Hidden inside a padlock staple, this piece stops the wire loop from being pulled out through its plate.

Datum: the underside of the plate's roof, midway between the legs.

- The channel is 5 mm deep and 44 mm long. Its roof is flat for 13.4 mm across, then curves down at 3 mm radius into walls sloping at 50 degrees.
- Two 6 mm legs come through 8.5 mm holes, 24 mm apart along the channel. Their bent pitch varies by up to 0.5 mm either way.
- The leg ends are spread behind this piece into heads 9 mm across and 2.4 mm high, which must stay inside the channel.
- Each leg pulls with 250 N.

The staple lives outdoors, and 200,000 are made a year. The loop and this piece may float together in the channel.

With 2.4 mm taken by the heads, 2.6 mm of depth is left. A strip of 1.9 mm S355 leaves about 0.6 mm for float, as its edges meet the curves 0.1 mm below the flat roof. It is pierced and cropped from narrow coil, then zinc plated.

At 15 mm wide, its edges reach 0.8 mm past the flat roof and bear on the start of the curves, near the stiff walls. It is 44 mm long, like the channel. If each half of the strip shares its leg's load, bending is 125 N × 7.5 mm / 8.9 mm³ = 105 MPa. The metal beside the holes carries more, so the joint needs a pull test.

One hole is round, 6.2 mm, and the leg swells tight in it. The other is a 6.2 × 7.2 mm slot along the strip, which accepts the varying pitch while its flanks still grip the leg. The head overlaps the slot by 1.4 mm at the flanks and 0.9 mm at the ends, or 0.4 mm at one end when the pitch is furthest out. The round hole keeps 4.4 mm of metal to the strip's edge.

The model, in CadQuery:

```python
"""Backing strip.

The origin is midway between the legs, on the face that the heads bear on; +Z points to the roof.
The brief's datum is at Z = 2.1, with the strip 0.2 mm clear of the flat roof.
"""

import cadquery as cq

T = 1.9
BASE_W = 44
WIRE_D, LEG_PITCH = 6, 24
LOOP_R = LEG_PITCH / 2
BACK_W = 15
RIVET_HOLE = WIRE_D + 0.2  # the plain leg swells tight in it, while the riveting anvil sets the strip's place
RIVET_SLOT = RIVET_HOLE + 1  # the second hole is this long, to take up 0.5 either way in the bent legs' pitch

strip = (
    cq.Workplane("XY")
    .rect(BASE_W, BACK_W)
    .moveTo(-LOOP_R, 0)
    .circle(RIVET_HOLE / 2)
    .moveTo(LOOP_R, 0)
    .slot2D(RIVET_SLOT, RIVET_HOLE)
    .extrude(T)
)

result = strip
```
